Two steel crank plates, each 10 mm thick, work as a pair at the elbow of a robot's arm. A cylinder pulls between them with 15 kN, on a pin 80 mm from the elbow pin. A second pin, 220 mm from the elbow pin, stops the cranks from turning.

Your part sits on each of these two pins. It has to keep the plates 26 mm apart, hold their 36 mm bores in line, and make one unit of them that can be handled on the bench. The pins are 30 mm, turned to 29.95 mm, and are pushed through later by hand.

The worst load is at the elbow pin: the cylinder's 15 kN plus up to 5.5 kN of reaction, shared by both plates. The cylinder's rod passes over the elbow pin with its underside 35 mm from the pin's axis. Rain gets in. We need 60 a year.

Spacing and aligning can be done by one turned tube with a spigot at each end. The 42 mm middle is 26 mm long and gives each plate a shoulder 3 mm wide. Its radius of 21 mm leaves 14 mm under the cylinder's rod.

The spigots are turned to 36.07 mm and pressed into the 36 mm bores, so the cranks and two sleeves become one unit without welding, which would pull the bores out of line. Pressing squeezes the bore, so it is made 30.07 mm and closes towards the pin's size.

Each spigot is 9.7 mm long, so it never stands proud of its plate. With half of 20.5 kN on each, the pressure is 10,250 / (36 × 9.2) = 31 MPa, which 6061-T6 carries easily. It is anodised against the wet. The ends have 0.5 mm chamfers to lead in both pressing and pin.

The model, in FreeCAD:

```python
"""Crank sleeve."""

import FreeCAD as App
import Part
from FreeCAD import Vector

TIGHT = 0.07
LEAD_IN = 0.5
PIVOT_D = 30
SLEEVE_D = 42
SLEEVE_SPIGOT = 36
CRANK_T = 10
CRANK_GAP = 26

gap = CRANK_GAP
plate = CRANK_T
spigot = SLEEVE_SPIGOT + TIGHT
bore = PIVOT_D + TIGHT
end = gap / 2 + plate - 0.3

half = [
    (bore / 2, end - LEAD_IN),
    (bore / 2 + LEAD_IN, end),
    (spigot / 2 - LEAD_IN, end),
    (spigot / 2, end - LEAD_IN),
    (spigot / 2, gap / 2),
    (SLEEVE_D / 2, gap / 2),
]
points = [Vector(r, 0, z) for r, z in half + [(r, -z) for r, z in half[::-1]]]
section = Part.Face(Part.makePolygon(points + [points[0]]))

result = section.revolve(Vector(0, 0, 0), Vector(0, 0, 1), 360)
Part.show(result)
```
